- A length of dry housing for electronics or batteries, under 2 MPa of water outside.
- Neighbours at both ends, measured from the end face: a shoulder; a pilot of Ø109.7 for 7.5 mm; then a spigot of Ø108.4 to 24 mm, with 3 mm O-rings in grooves of Ø103.7 that start at 9.5 and 15.5 mm.
- The shoulders stand 164 mm apart.
- M3 countersunk screws lock each joint, 5 mm from the face, at 90°, 210° and 330°. The O-rings must pass their holes unhurt.
- Outside, a clamp of bore Ø116.6 holds the tube over 1.5 mm rubber, squeezed by 0.35 mm.
- Inside, a pack of Ø106.8 slides through.
- Fresh and sea water; 80 a year.

The clamp and its rubber set the outside at Ø114.3, and the pack sets the least bore. Between them a bore of Ø109 leaves a wall of 2.65 mm. In 6061-T6 aluminium the hoop stress is 2 × 57.15 / 2.65 = 43 MPa. Buckling comes at about 2.6 × 69,000 × (2.65/114.3)^2.5 / (164/114.3) = 10 MPa, five times the load.

The seal seats are Ø108.5, which squeezes the O-rings by 20%. They are turned, as is the outside, from thicker stock, because drawn tube isn't round enough to seal on.

Each mouth is opened to Ø109.9. A ring in its groove stands at Ø109.7, so it passes the screw holes without touching them, then climbs a 2 mm taper to its seat. The holes lie outside the seals, in water on both sides, and need no sealing of their own.

Both ends are alike, so the tube fits either way round.

CAD program (FreeCAD, mm):

```python
"""Tube."""

import math
import FreeCAD as App
import Part
from FreeCAD import Vector

TUBE_R, TUBE_BORE, TUBE_SEAT, TUBE_LENGTH = 57.15, 54.5, 54.25, 164  # the wall buckles at about five times the water's 2 MPa
SPIGOT = 24
PILOT_R, PILOT = 54.85, 7.5  # a tube's mouth is this much wider, so that the O-rings pass its screw holes untouched
LOCK_AT = 5
LOCK_ANGLES = (90, 210, 330)
CLEARANCE = {2: 2.4, 2.5: 2.9, 3: 3.4, 4: 4.5, 5: 5.5}
SUNK_HEAD = 6.72


def polar(radius, angle):
    return radius * math.cos(math.radians(angle)), radius * math.sin(math.radians(angle))


def radial(station, angle, radius):
    """A place on a round piece of the housing, and the direction outward."""
    return Vector(*polar(radius, angle), station), Vector(*polar(1, angle), 0)


def lock_places(shoulder, way, radius=PILOT_R):
    return [radial(shoulder + way * LOCK_AT, angle, radius) for angle in LOCK_ANGLES]


def tube_seat_outline():
    """Inside one end, from the mouth in: (radius, depth)."""
    return [(PILOT_R + 0.4, 0), (PILOT_R + 0.1, 0.3), (PILOT_R + 0.1, PILOT), (TUBE_SEAT, PILOT + 2), (TUBE_SEAT, SPIGOT + 1), (TUBE_BORE, SPIGOT + 3)]


def tube_locks():
    return lock_places(0, 1, TUBE_R) + lock_places(TUBE_LENGTH, -1, TUBE_R)


def countersunk_hole(place, outward, radius, head_radius, depth):
    """A cutter for a 90 degree countersunk hole, begun 1 mm outside the surface."""
    start = place + outward
    hole = Part.makeCylinder(radius, depth + 1, start, -outward)
    sink = Part.makeCone(head_radius + 1, 0, head_radius + 1, start, -outward)
    return hole.fuse(sink)


seat = tube_seat_outline()
outline = [(TUBE_R, 0), (TUBE_R, TUBE_LENGTH)] + [(r, TUBE_LENGTH - z) for r, z in seat] + seat[::-1]
points = [Vector(r, 0, z) for r, z in outline]
profile = Part.Face(Part.makePolygon(points + points[:1]))
tube = profile.revolve(Vector(0, 0, 0), Vector(0, 0, 1), 360)

for place, outward in tube_locks():
    tube = tube.cut(countersunk_hole(place, outward, CLEARANCE[3] / 2, SUNK_HEAD / 2, 5))

result = tube
Part.show(result)
```
